Under a drone's belly a camera gimbal rests on soft dampers, two at each corner. This piece joins one such pair to the post that hangs beside it.

Datum is the post's centre. The post ends in a flat foot, 10 x 8 mm, with an M4 thread from below. The dampers stand on the piece's upper side; they are 17 mm across, with M3 threads 4.5 mm deep, at (-3.6, -39.0) and (-18.5, -24.1). Two corners of the aircraft are as given, and the other two are mirror images.

Gimbal and heaviest camera weigh 2.8 kg. At 3 g this is 82 N, or about 21 N for each piece, evenly on its two dampers. It should bend much less than the dampers do. Yearly need: 240, for all four corners together.

Three holes in one plane call for a flat plate, laser-cut from 6061. As it has no countersinks and no bends, the same piece turned over serves the mirrored corners.

The outline is the triangle between the three holes, widened by 9.5 mm all round. That supports the whole of each 17 mm damper, with 1 mm to spare. The holes are 4.5 mm for the post's M4 and 3.4 mm for the dampers' M3.

The load acts 33 mm from the post: 21 N x 33 mm = 0.7 N m. With 2.5 mm of thickness and about 15 mm of metal left beside the post's hole, that gives 700 / 15.6 mm³ = 45 MPa. The dampers' end sinks by some 0.14 mm, which is little beside soft rubber. An M3 x 6 screw passes the plate and still has 3.5 mm in the damper.

CAD program (CadQuery, mm):

```python
"""Damper pad. Origin under the post. Two of the four lie turned over."""

from math import cos, radians, sin
import cadquery as cq

PLATE_T = 2.5
PAYLOAD_X = 77.5
POST_Y = 98
DAMPER_R = 94
DAMPER_SPREAD = 10.5
CLEAR = {2: 2.4, 2.5: 2.9, 3: 3.4, 4: 4.5, 5: 5.5}


def swung(x, y, angle):
    return x * cos(radians(angle)) - y * sin(radians(angle)), x * sin(radians(angle)) + y * cos(radians(angle))


def shifted(points, dx, dy):
    return [(x + dx, y + dy) for x, y in points]


seats = shifted([swung(DAMPER_R, s * DAMPER_SPREAD, 45) for s in (-1, 1)], -PAYLOAD_X, -POST_Y)
pad = (
    cq.Workplane("XY")
    .polyline([(0, 0), *reversed(seats)])
    .close()
    .offset2D(9.5)
    .extrude(PLATE_T)
    .faces(">Z")
    .workplane(origin=(0, 0, PLATE_T))
    .hole(CLEAR[4])
    .faces(">Z")
    .workplane(origin=(0, 0, PLATE_T))
    .pushPoints(seats)
    .hole(CLEAR[3])
)

result = pad
```
